On each front leg of a spraying drone, this piece holds one end of a cross tube that carries two small radars. From the point where the axes meet, the leg is a straight 22 mm tube, the cross tube is 15.88 mm in diameter, ends 15 mm from the leg's axis and leans 9.3 degrees from square toward the leg's top; both tubes have a 2.8 mm pilot hole for a 3.5 mm tapping screw, the leg's on the side away from the cross tube and the other 25 mm out, square to both axes, toward the nose at the right leg and toward the tail at the left. Tube, radars and their brackets weigh about 0.35 kg, so a 10 g landing puts 17 N on each piece, in mud, rain and farm chemicals; 6,000 are needed a year.

The load is only 17 N, so the tubes' fit decides the shape and not strength. PA6-GF30 withstands the wet, and 6,000 a year of one shape justify a mould.

A sleeve 28 mm across and 44 mm long slides along the leg. Its bore tapers from 22.3 to 22.9 mm for draft, which leaves walls of at least 2.5 mm.

The branch is 21 mm across and reaches 33 mm from the leg's axis, so the cross tube enters by 18 mm. It leans by 9.3 degrees, which a slide square to the leg cannot form. The slide therefore leaves a 12 mm lead, and a jig drills the true seat, 16 mm wide, along the leaning axis. That leaves 2.5 mm of wall.

One 3.6 mm hole for a tapping screw at each tube stops it from sliding or turning. The same piece serves left and right.

CAD program (build123d, mm):

```python
"""Leg tee. The axes meet at the origin; z points down the leg, and x out to the cross tube's side."""

from collections import namedtuple
from math import radians, tan
from build123d import *

frame_z = 382
arm_step = 60
front_z, rear_z = frame_z - arm_step / 2, frame_z + arm_step / 2
floor_t = 4
tail_floor_t = 8
cover_wall = 2.5
socket_h = 50
skid_d = 22
skid_y = 176
skid_lean = 10
leg_rake = 21.5
skid_corners = [(-292, 89), (-257, 11), (-139, 11), (-53, 98), (105, 98), (192, 11), (375, 11)]
cross_seat = 16
cross_z, tee_length, tee_reach, tee_floor, tee_screw = 183, 44, 33, 15, 25
X, Y, Z = Vector(1, 0, 0), Vector(0, 1, 0), Vector(0, 0, 1)
nose_floor, tail_floor = front_z - socket_h / 2 - floor_t, rear_z - socket_h / 2 - tail_floor_t
Drilled = namedtuple("Drilled", "at along d depth tap tap_depth sink ream", defaults=(0, 0, 0, 0))


def rod(at, along, d, length, end_d=None):
    plane = Plane(Vector(at), z_dir=Vector(along))
    return Solid.make_cone(d / 2, end_d / 2, length, plane) if end_d else Solid.make_cylinder(d / 2, length, plane)


def drill(holes):
    """Cuts drilled, reamed, tapped and countersunk holes from the part being built."""
    tools = []
    for h in holes:
        point = h.d / 2 / tan(radians(59))
        mouth = (h.tap or h.ream or h.d) / 2
        side = [(h.sink / 2, 0), (mouth, h.sink / 2 - mouth)] if h.sink else [(mouth, 0)]
        side += [(mouth, h.tap_depth), (h.d / 2, h.tap_depth), (h.d / 2, h.depth - point)] if h.tap else [(mouth, h.depth - point)]
        side += [(h.d / 2, h.depth - point)] if h.ream else []
        section = Face(Wire.make_polygon([(r, 0, z) for r, z in [(0, 0), *side, (0, h.depth)]]))
        tools.append(Solid.revolve(section, 360, Axis.Z).moved(Plane(Vector(h.at), z_dir=Vector(h.along)).location))
    add(tools, mode=Mode.SUBTRACT)


def facing(at, up, x_dir=None):
    return Plane(Vector(at), x_dir=x_dir and Vector(x_dir), z_dir=Vector(up)).location


def leg_point(end, side, z):
    """The middle of a leg at height z."""
    x, z0 = skid_corners[0 if end < 0 else -1]
    return Vector(x - end * (z - z0) * tan(radians(leg_rake)), side * (skid_y - (z - skid_d / 2) * tan(radians(skid_lean))), z)


def leg_top(end, side):
    return leg_point(end, side, (nose_floor if end < 0 else tail_floor) - cover_wall)


def leg_way(end, side):
    return (leg_point(end, side, 0) - leg_top(end, side)).normalized()


def tee_frame(side):
    way = leg_way(-1, side)
    return facing(leg_point(-1, side, cross_z), way, -Y * side + way * (way.Y * side))


tee_branch = (tee_frame(1).inverse() * Pos(leg_point(-1, 1, cross_z) - Y)).position
tee_d, tee_branch_d = 28, 21


def tee_cores():
    """The leg's bore, and a lead for the branch's drill, square to it."""
    return [rod((0, 0, -tee_length / 2), Z, skid_d + 0.3, tee_length, skid_d + 0.9), rod((0, 0, tee_branch.Z * (tee_floor + tee_reach) / 2), X, 12, tee_reach + 10, 12.6)]


def leg_tee_blank():
    with BuildPart() as tee:
        Cylinder(tee_d / 2, tee_length)
        add(rod((0, 0, 0), tee_branch, tee_branch_d, tee_reach))
        add(tee_cores(), mode=Mode.SUBTRACT)
    return tee.part


def leg_tee_holes():
    return [Drilled(tee_branch * tee_reach, -tee_branch, cross_seat, tee_reach - tee_floor + 5), Drilled((-tee_d / 2, 0, 0), X, 3.6, 5), Drilled(tee_branch * tee_screw + Y * tee_branch_d / 2, -Y, 3.6, 5)]


blank = leg_tee_blank()
holes = leg_tee_holes()

with BuildPart() as piece:
    add(blank)
    drill(holes)

result = piece.part
```
